- Shields battery contacts inside a ball launcher from coins or clips that fall in through the ball slot.
- Datum: middle and top surface of the battery tray; x rearward, heights upwards.
- To be covered: strips, slots and a fuse from x −61.5 to 57 and y ±34.4. The highest screw heads reach 5.3 mm.
- Fixing points: two bosses at x ±35, y 0, height 3 mm, with pilot holes for 2.2 mm screws.
- Two leads, 1.4 mm thick, leave rearwards along the surface at y 6 and 8. The cover is to grip them against the tray.
- A moving ball seat comes down to 9.4 mm above the surface.
- No load beyond a dropped ball or coin. 6 V.
- 10,000 a year.

Only 4.1 mm lie between the screw heads and the moving seat, and the cover has to live in that gap. With a 1.5 mm roof it stands 7.3 mm high. That leaves 0.5 mm over the heads and 2.1 mm under the seat.

It is a shallow ABS moulding, 124.5 x 72.8 mm, whose rim closes on the tray all round. Plastic also insulates, which sheet metal this close to bare contacts would not.

Two bosses hang from the roof to the tray's bosses and stop the middle from being pressed onto the contacts. The screws sit in cups inside them, so their heads stay below the roof, clear of the seat. One notch in the rear wall, 5 mm wide and 2.4 mm high, lets both leads out side by side. As drawn it doesn't grip them: it is 1 mm higher than they are thick, so a tug on a lead reaches its joint under the cover. The notch must come down to 1.1 mm, which squeezes the leads by 0.3 mm against the tray.

The part in FreeCAD (millimetres):

```python
"""Contact cover. Z = 0 lies 40.7 mm below the tray's top surface, on which the rim stands."""

import math
import FreeCAD as App
import Part
from FreeCAD import Vector


def slope(angle):
    return math.tan(math.radians(angle))


FINE_DRAFT = 0.6  # ribs, bosses and bores
CELL_PITCH = 35
TRAY_ROOF = 38.7
TRAY_WALL = 2
CONTACT_LEVEL = 43.7
CONTACT_HOLE = 2.4
COVER, COVER_TOP, COVER_WALL, COVER_NOTCH = (-64.5, 60, 36.4), 48, 1.5, (4.5, 9.5, 2.4)
COVER_SCREWS = [(way * CELL_PITCH, 0) for way in (-1, 1)]


def oblong(x0, y0, x1, y1, z, r=0):
    """A rectangular wire at the height z; its corners are rounded if r is given."""
    if not r:
        return Part.makePolygon([Vector(x, y, z) for x, y in ((x0, y0), (x1, y0), (x1, y1), (x0, y1), (x0, y0))])
    arcs = [
        Part.makeCircle(r, Vector(x, y, z), Vector(0, 0, 1), angle, angle + 90)
        for x, y, angle in (
            (x1 - r, y0 + r, 270),
            (x1 - r, y1 - r, 0),
            (x0 + r, y1 - r, 90),
            (x0 + r, y0 + r, 180),
        )
    ]
    edges = []
    for arc, following in zip(arcs, arcs[1:] + arcs[:1]):
        edges += [arc, Part.makeLine(arc.Vertexes[-1].Point, following.Vertexes[0].Point)]
    return Part.Wire(edges)


def drawn(x0, y0, x1, y1, r, start, end, draft=FINE_DRAFT):
    """The oblong drawn up along Z from start to end, narrowing by the draft."""
    d = (end - start) * slope(draft)
    bottom = oblong(x0, y0, x1, y1, start, r)
    top = oblong(x0 + d, y0 + d, x1 - d, y1 - d, end, r - d if r else 0)
    return Part.makeLoft([bottom, top], True, True)


def taper(at, d, wide, narrow, draft=FINE_DRAFT):
    """A round pin along Z that has the diameter d at its narrow lower end."""
    length = wide - narrow
    return Part.makeCone(d / 2, d / 2 + length * slope(draft), length, Vector(*at, narrow))


def cover_room(grown=0.0):
    (front, rear, half), inset = COVER, COVER_WALL - grown
    return drawn(front + inset, inset - half, rear - inset, half - inset, 2.5 - inset, TRAY_ROOF + TRAY_WALL, COVER_TOP - inset, 1)


def cover_cups():
    return [taper(at, 5, COVER_TOP, CONTACT_LEVEL + COVER_WALL, 1) for at in COVER_SCREWS]


def cover_notch():
    """The cells' leads leave here. They lie loose, with 1 mm to spare in height."""
    near, far, height = COVER_NOTCH
    return drawn(COVER[1] - 3, near, COVER[1] + 1, far, 0, TRAY_ROOF + TRAY_WALL, TRAY_ROOF + TRAY_WALL + height, 3)


def make_contact_cover():
    """It shuts contacts, screws and fuse off from whatever falls in through the slot."""
    cover = cover_room(COVER_WALL).cut(cover_room())
    bosses = [taper(at, 8, COVER_TOP - COVER_WALL, CONTACT_LEVEL) for at in COVER_SCREWS]
    cover = cover.multiFuse(bosses).removeSplitter()
    for tool in [*cover_cups(), cover_notch()]:
        cover = cover.cut(tool)
    for at in COVER_SCREWS:
        cover = cover.cut(Part.makeCylinder(CONTACT_HOLE / 2, COVER_TOP - CONTACT_LEVEL, Vector(*at, CONTACT_LEVEL)))
    return cover.removeSplitter()


result = make_contact_cover()
Part.show(result)
```
